An owner lifts the full, wet dirt basket out of a pool cleaner by one folding grip, which carries 40 N. The basket has an ear on each side with its outer face 113.2 from the middle and an 8.1 mm hole; pins whose bearing part is 9.2 in diameter join grip and ears. Measured from the pins' axis, the basket's rim lies 10.6 below and ends 81 behind. Folded, the grip must lie on that rim inside a recess that reaches 120.5 to each side, and stay less than 13 above the pins' axis, under a closed lid. Upright at 90°, it stops against a block on the outside of each ear, which reaches out to 116.4 from the middle; the block's rear face stands 9.35 ahead of the pins' axis, from 4.1 to 12.5 above it. It lives in chlorinated water; one per robot, 20,000 a year.

A bow that follows the rim uses the space there is: 239 wide and reaching 80.7 from its pivot. Folded, it rests on the rim and rises about 11 mm above the pins' axis.

It is moulded in ABS as a 3 mm web under a thin flange, because a solid bar of this size would sink and warp. The hand holds the cross piece, a channel 21 wide with seven cross ribs. Lifted at its middle, it bends with 40 × 227 / 4 = 2.3 N m, which gives less than 5 MPa.

Each end has a hub of 18 diameter with a 9.5 mm eye, and room beside the ear: 0.6 mm at its lower edge, which the draft narrows to 0.4 at the top. A round recess outside the eye sinks the pin's head into the side, so it cannot catch on the robot as the basket comes out. The mould parts at the top edge, with a slide for each hub.

The model, in FreeCAD:

```python
"""Basket handle. A web under a flange, drawn folded; the origin is on its pivot."""

import FreeCAD as App
import Part
from FreeCAD import Vector
from math import atan2, degrees, hypot, radians, sin, tan

SIDES = (-1, 1)
DRAFT = 1.0
FINE_DRAFT = 0.6
FAR = 400  # beyond every piece
BASKET_W = 224
BASKET_R = 22
LEDGE_Z = 174
HANDLE_Z = 187


def outline(points, z=0):
    """A flat wire through (u, v) corners; a third number rounds that corner."""
    spots, edges = [], []
    for k, (u, v, *r) in enumerate(points):
        here = Vector(u, v, z)
        if not r or not r[0]:
            spots.append([here])
            continue
        a, b = ((Vector(*points[j % len(points)][:2], z) - here).normalize() for j in (k - 1, k + 1))
        half = a.getAngle(b) / 2
        middle = (a + b).normalize()
        spots.append([here + a * (r[0] / tan(half)), here + middle * (r[0] / sin(half) - r[0]), here + b * (r[0] / tan(half))])
    for spot, following in zip(spots, spots[1:] + spots[:1]):
        if len(spot) == 3:
            edges.append(Part.Arc(*spot).toShape())
        edges.append(Part.LineSegment(spot[-1], following[0]).toShape())
    return Part.Wire(edges)


def across(points, y0=-FAR, y1=FAR):
    """An outline in (x, z), drawn across from y0 to y1."""
    wire = outline(points)
    wire.rotate(Vector(0, 0, 0), Vector(1, 0, 0), 90)
    wire.translate(Vector(0, y0, 0))
    return Part.Face(wire).extrude(Vector(0, y1 - y0, 0))


def block(x0, x1, y0, y1, z0, z1):
    return Part.makeBox(x1 - x0, y1 - y0, z1 - z0, Vector(x0, y0, z0))


def rod(d):
    """A round bar along the pivot, d across."""
    return Part.makeCylinder(d / 2, 2 * FAR, Vector(0, -FAR, 0), Vector(0, 1, 0))


def pad(length, width, r, z0, z1, draft=DRAFT):
    """A rounded rectangle, of that size at z0, that narrows toward z1 by the draft."""
    sections = []
    for z, less in ((z0, 0), (z1, abs(z1 - z0) * tan(radians(draft)))):
        sections.append(outline([(i * (length / 2 - less), j * (width / 2 - less), r and r - less)
                                 for i, j in ((1, 1), (-1, 1), (-1, -1), (1, -1))], z))
    return Part.makeLoft(sections, True, True)


def rib(a, b, z0, z1, t=1.8):
    """A drafted blade from a to b in plan, t thick at its root z0."""
    blade = pad(hypot(b[0] - a[0], b[1] - a[1]), t, 0, z0, z1, FINE_DRAFT)
    blade.rotate(Vector(0, 0, 0), Vector(0, 0, 1), degrees(atan2(b[1] - a[1], b[0] - a[0])))
    blade.translate(Vector((a[0] + b[0]) / 2, (a[1] + b[1]) / 2, 0))
    return blade


RIM_TOP = LEDGE_Z + 2.4
EAR_Y, HANDLE_PIN_D, HANDLE_HUB_D, HANDLE_REACH, HANDLE_LIP, HANDLE_WEB = BASKET_W / 2 + 1.2, 8, 18, 80.7, 2.8, 3
HANDLE_Y, HANDLE_RIB_XS, HANDLE_EYE_D = EAR_Y + 0.6 + HANDLE_WEB + HANDLE_LIP, (62.5, 68, 73.5), 9.5


def handle_plan(less, z0, z1, draft=FINE_DRAFT):
    return pad(2 * (HANDLE_REACH - less), 2 * (HANDLE_Y - less), max(BASKET_R + 5.5 - less, 6), z0, z1, draft)


def handle_side(t):
    """The handle's side view about its pivot, t under its top."""
    rest, r = RIM_TOP - HANDLE_Z, HANDLE_HUB_D / 2
    return across([(-r, r - 0.25 - t, r - 0.4), (HANDLE_REACH + 5, r + 2.2 - t), (HANDLE_REACH + 5, rest - t),
                   (HANDLE_REACH - 20, rest - t), (HANDLE_REACH - 28, -r - t), (-r, -r - t, r - 0.4)])


rest, r, inner = RIM_TOP - HANDLE_Z, HANDLE_HUB_D / 2, HANDLE_LIP + HANDLE_WEB
hub = rod(HANDLE_HUB_D)
handle = handle_plan(0, 12, rest).common(handle_side(0))
outside = block(3, FAR, -FAR, FAR, rest - 1, 12).cut([handle_plan(HANDLE_LIP, 12, rest - 1), hub]
                                                     + [rib((x, -FAR), (x, FAR), 12, rest - 1, 2) for x in HANDLE_RIB_XS])
for room in (outside, handle_plan(inner, rest, 14)):
    handle = handle.cut(room.common(handle_side(2.2)))
handle = handle.cut(handle_plan(inner, rest, 14).common(block(-20, 14, -FAR, FAR, -20, 20)))
handle = handle.cut(pad(2 * (HANDLE_REACH - 21), 2 * (HANDLE_Y - inner - 5), 14, 14, rest))

# The grip is a ribbed channel
grip = [rib((HANDLE_REACH - 19.5, -FAR), (HANDLE_REACH - 19.5, FAR), r + 1, -8.5, 2.6).common(handle_plan(inner - 1, 12, rest))]
grip += [rib((HANDLE_REACH - 19.5, y), (HANDLE_REACH - inner + 1, y), r + 1, -7) for y in range(-84, 85, 28)]
handle = handle.multiFuse(grip).removeSplitter()

handle = handle.cut(rod(HANDLE_EYE_D))
for s in SIDES:
    pin_r = (HANDLE_PIN_D + 4.6) / 2
    handle = handle.cut(Part.makeCone(pin_r, pin_r + 4 * tan(radians(2)), 4,
                                      Vector(0, s * (HANDLE_Y - HANDLE_LIP), 0), Vector(0, s, 0)))

result = handle.removeSplitter()
Part.show(result)
```
